- Guides one 16 mm post of a height-adjustable forearm rest in a child's gait trainer.
- Datum: post axis, and the underside of the box's thin roof. The roof has an 18 mm hole and needs support round it.
- Held in a 16 mm thick bar with a 22 H7 hole; the bar's top is 20.5 mm below the datum.
- Two plain bushes, 16 × 18 × 15, guide the post.
- On two of the four posts, an M8 clamping stud comes in from one side, 28.5 mm below the datum, and must reach the post.
- Load: 100 N sideways on the post, up to 84 mm above the datum.
- A turning hub comes within 14 mm of the axis at about 80 mm down.
- 1,200 a year.

Guiding length comes first. With a bush at each end of an 80 mm sleeve, their middles are 65 mm apart. The upper one then carries 100 × (84 + 72.5) / 65 = 240 N, or 1 MPa on its 16 × 15 mm. A sleeve only as long as the bar is thick would have no room for two bushes.

The outside has three steps. A 24 mm collar rests on the bar and reaches up to the roof, which lies on its end. Below it, 16 mm of 22.04 diameter presses into the bar. The rest is 21.4, so it drops through the hole freely and passes the hub with more than 3 mm to spare.

The bore is reamed to 18 for the bushes. One 9 mm cross hole lets the stud through a single wall, 9 mm below the upper bush.

6061 bar turns easily and is light; the pressures are small.

The part in CadQuery (millimetres):

```python
"""Post sleeve. Pressed into its guide up to the shoulder, with a bush in each end; the cover lies on its top"""

import cadquery as cq

BOX_Z = (755, 950)
COVER_T = 1.5
GUIDE_H = 16
GUIDE_Z = 920
POST_SLEEVE_D = 22
POST_SLEEVE_L = 80
POST_D = 16
CLEAR = {3: 3.4, 4: 4.5, 5: 5.5, 6: 6.6, 8: 9, 10: 11, 12: 13.5}


def turned(points):
    """A round piece from half its section (radius, z)."""
    return cq.Workplane("XZ").polyline(points).close().revolve(360, (0, 0), (0, 1))


r, bore, shoulder = POST_SLEEVE_D / 2 + 0.02, POST_D / 2 + 1, GUIDE_Z + GUIDE_H / 2 + COVER_T - BOX_Z[1]
outside = [(r - 0.7, -POST_SLEEVE_L), (r - 0.3, 0.4 - POST_SLEEVE_L), (r - 0.3, shoulder - GUIDE_H - 1), (r, shoulder - GUIDE_H), (r, shoulder), (bore + 3, shoulder), (bore + 3, -0.4), (bore + 2.6, 0)]
sleeve = turned([*outside, (bore + 0.4, 0), (bore, -0.4), (bore, 0.4 - POST_SLEEVE_L), (bore + 0.4, -POST_SLEEVE_L)])
cross_hole = (
    cq.Workplane("YZ", origin=(0, 0, shoulder - GUIDE_H / 2))
    .circle(CLEAR[8] / 2)
    .extrude(POST_SLEEVE_D)
)

result = sleeve.cut(cross_hole)
```
